Please design the piece that joins a positioner's motor and reducer to its column. Datum is the reducer's seat, on the spindle axis.

In front sits a reducer of 238 mm, with a 190 mm pilot 12 mm deep and twelve M12 screws on a 214 mm circle. Behind, the motor's face must lie 47 mm back, because its input gear is made for that distance. The motor has a 110 mm pilot and four M8 screws on a 145 mm circle. The column's front plate is 24.5 mm thick and has a 251 mm hole, with twelve M10 threads and two 10 mm dowels on a 276 mm circle. Its outer face lies 17 mm behind the datum.

The reducer reacts up to 3,000 N m and carries about 5 kN radially. The space between motor and reducer holds grease and needs a filling point. The axis needs a fixed zero mark. Thirty a year.

Two pilots, a flange and a boss on one axis make this a turned part. I use C45 bar, because the reducer's twelve M12 threads, 22 mm deep, carry the whole working load. It is blackened, which adds no thickness to the seats.

The 295 mm flange is 17 mm thick, which puts the reducer's seat where it has to be. The 250 mm boss reaches 30 mm back through the plate and ends at the motor's face. Inside, the 190 mm bore is 14 mm deep, 2 mm more than the pilot. A 33 mm web is left for the motor's threads.

At 3,000 N m the plate's screws must hold 3,000 / 0.138 = 21.7 kN. Twelve M10 at about 27 kN preload and 0.12 friction hold 39 kN.

The dowel holes go right through for reaming with the plate. An M8 grease port passes through the web, and the zero mark is drilled in the rim.

The part in build123d (millimetres):

```python
"""Drive housing."""

import math
from collections import namedtuple
from build123d import *

MIDDLE_X = 1970
LEAD_IN = 0.5
PITCH = {3: 0.5, 4: 0.7, 5: 0.8, 6: 1, 8: 1.25, 10: 1.5, 12: 1.75, 16: 2}
TAP_DRILL = {3: 2.5, 4: 3.3, 5: 4.2, 6: 5, 8: 6.8, 10: 8.5, 12: 10.2, 16: 14}
CLEAR = {3: 3.4, 4: 4.5, 5: 5.5, 6: 6.6, 8: 9, 10: 11, 12: 13.5, 16: 17.5}  # ISO 273 medium
BIG_DOWEL = (10, 24)
X, Y, Z, O = Vector(1, 0, 0), Vector(0, 1, 0), Vector(0, 0, 1), Vector(0, 0, 0)
UP, DOWN = (Align.CENTER, Align.CENTER, Align.MIN), (Align.CENTER, Align.CENTER, Align.MAX)
Cut = namedtuple("Cut", "kind at way d depth through")  # a machined feature: the tool comes from the side that way points to


def frame(at, way=Z, x=None):
    """A place whose z axis points along way."""
    way = Vector(way)
    return Plane(origin=at, x_dir=x or (Y if abs(way.X) > 0.9 else X), z_dir=way).location


def point(place, *at):
    return (place * Pos(*at)).position


def polar(r, angle):
    return r * math.cos(math.radians(angle)), r * math.sin(math.radians(angle))


def ring(at, way, pcd, count, start=0):
    """Points of a bolt circle: count of them evenly from start, or at the angles listed."""
    angles = [start + 360 * k / count for k in range(count)] if isinstance(count, int) else count
    return [point(frame(at, way), *polar(pcd / 2, a), 0) for a in angles]


def drilled(points, way, d, depth, through=True):
    return [Cut("drill", Vector(p), way, d, depth, through) for p in points]


def tapped(points, way, d, depth, through=False):
    return [Cut("tap", Vector(p), way, d, depth, through) for p in points]


def reamed(points, way, d, depth, through=False):
    return [Cut("ream", Vector(p), way, d, depth, through) for p in points]


def zero_mark(at, way):
    """A drilled witness mark. An axis is mastered by bringing its two marks in line and taking the encoder's angle noted at the works."""
    return [Cut("mark", Vector(at), way, 3, 1, False)]


def machine(cuts):
    """Takes the features out of the part being built, like ones together."""
    kinds = {}
    for c in cuts:
        kinds.setdefault((c.kind, c.d, c.depth, c.through), []).append(frame(c.at - c.way * c.depth, c.way))
    for (kind, d, depth, through), floors in kinds.items():
        with Locations(*floors):
            if isinstance(d, tuple):
                block((-d[0] / 2, d[0] / 2), (-d[1] / 2, d[1] / 2), (0, depth), *d[2:], mode=Mode.SUBTRACT)
            elif kind == "cone":
                Cone(0, d / 2, depth, align=UP, mode=Mode.SUBTRACT)
            else:
                Cylinder(d / 2, depth, align=UP, mode=Mode.SUBTRACT)
            if kind in ("mark", "ream") and d <= BIG_DOWEL[0] and not through:
                drill = d - 0.2 * (kind == "ream")
                Cone(0, drill / 2, 0.3 * drill, align=DOWN, mode=Mode.SUBTRACT)  # the drill's point
            if kind == "fit":
                with Locations(Z * depth):
                    Cone(d / 2, d / 2 + LEAD_IN, LEAD_IN, align=DOWN, mode=Mode.SUBTRACT)
            if kind == "tap" and not through:
                Cylinder(TAP_DRILL[d] / 2, 3 * PITCH[d], align=DOWN, mode=Mode.SUBTRACT)


def block(xs, ys, zs, r=0, along=Axis.Z, mode=Mode.ADD):
    """A block between these limits, its edges along one axis rounded."""
    solid = Solid.make_box(xs[1] - xs[0], ys[1] - ys[0], zs[1] - zs[0], Plane(origin=(xs[0], ys[0], zs[0])))
    add(solid.fillet(r, solid.edges().filter_by(along) if along else solid.edges()) if r else solid, mode=mode)


def stepped(outside, inside=(), edge=0.5):
    """A turned section from steps (diameter, from z, to z), outside and inside, with a lead-in chamfer on each outer corner."""
    def line(steps):
        return [(d / 2, z) for d, z0, z1 in steps for z in (z0, z1)]
    top, floor = outside[-1][2], inside[-1][2] if inside else outside[0][1]
    points = line(outside) + ([(0, top), (0, floor)] if floor < top else []) + line(inside)[::-1]
    section = []
    for k, p in enumerate(points):
        a, b = Vector(points[k - 1]) - Vector(p), Vector(points[(k + 1) % len(points)]) - Vector(p)
        if edge and p[0] and b.cross(a).Z > 0 and min(a.length, b.length) > 2.2 * edge:
            section += [(round(q.X, 4), round(q.Y, 4)) for q in (Vector(p) + a.normalized() * edge, Vector(p) + b.normalized() * edge)]
        else:
            section.append(p)
    return section


PLUG_D = 8


def grease_port(at, way, depth):
    """A passage to a gear chamber, tapped for its plug."""
    return tapped([at], way, PLUG_D, depth, True) if depth < 2 * PLUG_D else drilled([at], way, TAP_DRILL[PLUG_D], depth) + tapped([at], way, PLUG_D, PLUG_D + 2)


Motor = namedtuple("Motor", "name rating side length pilot pcd screw flange shaft reach key grams")
E1_MOTOR = Motor("Positioner motor", "2 kW, 9.5 N m, 28 N m peak, 4000 rpm, with shaft oil seal, 24 V spring brake 16 N m", 130, 190, 110, 145, 8, 12, 22, 46, 6, 9400)


def motor_bolts(motor, at=O, way=Z, turn=0):
    return ring(at, way, motor.pcd, 4, 45 + turn)


Reducer = namedtuple("Reducer", "name ratio torque d high pilot pilot_h pcd count screw out_d out_z out_pcd out_holes out_screw input_d bore grams pin vent")  # pin: the dowel's angle; vent: where the grease leaves the output
E1_REDUCER = Reducer("E1 reducer", 201, 1600, 238, 40, 190, 12, 214, 12, 12, 170, 58, 130, 8, 12, 34, 0, 20000, None, (0, 0))
SPIGOT = 5


def case_bolts(reducer, at=O, way=Z, turn=0):
    return ring(at, way, reducer.pcd, reducer.count, 180 / reducer.count + turn)


def dowel_holes(points, way, dowel, through=0):
    """Blind for half of the pin, or through a plate of that thickness."""
    return reamed(points, way, dowel[0], through or dowel[1] / 2 + 1, bool(through))


HEAD_X0 = 3350
FRAME_L = 2500
BRACKET_T = 20
BRACKET_X = FRAME_L / 2 + 5
FACEPLATE_T = 35
FACEPLATE_X = BRACKET_X + BRACKET_T + FACEPLATE_T  # from the positioner's middle to the back of the plate that the reducer turns
HOUSING_D = 295
DRIVE_FLANGE_T, DRIVE_BOSS_D, DRIVE_PCD, DRIVE_L = HEAD_X0 - MIDDLE_X - FACEPLATE_X + SPIGOT - E1_REDUCER.out_z, 250, 276, 47
DRIVE_PINS = ring(O, Z, DRIVE_PCD, 2, 15)
DRIVE_HOUSING_PROFILE = stepped([(DRIVE_BOSS_D, -DRIVE_L, -DRIVE_FLANGE_T), (HOUSING_D, -DRIVE_FLANGE_T, 0)], [(E1_MOTOR.pilot, -DRIVE_L, -E1_REDUCER.pilot_h - 2), (E1_REDUCER.pilot, -E1_REDUCER.pilot_h - 2, 0)], 1)
DRIVE_PORTS = grease_port((0, 80, -DRIVE_L), -Z, DRIVE_L - E1_REDUCER.pilot_h - 2)  # the inlet; old grease leaves through the middle of the reducer's output
DRIVE_HOUSING_CUTS = (drilled(ring(O, Z, DRIVE_PCD, 12), Z, CLEAR[10], DRIVE_FLANGE_T) + dowel_holes(DRIVE_PINS, Z, BIG_DOWEL, DRIVE_FLANGE_T) + tapped(case_bolts(E1_REDUCER), Z, E1_REDUCER.screw, 22)
                      + tapped(motor_bolts(E1_MOTOR, Z * -DRIVE_L, -Z), -Z, E1_MOTOR.screw, 16) + DRIVE_PORTS + zero_mark((0, -HOUSING_D / 2, -5), -Y))
section = DRIVE_HOUSING_PROFILE
cuts = DRIVE_HOUSING_CUTS

with BuildPart() as part:
    with BuildSketch(Plane.XZ):
        Polygon(*section, align=None)
    revolve(axis=Axis.Z)
    machine(cuts)

result = part.part
```
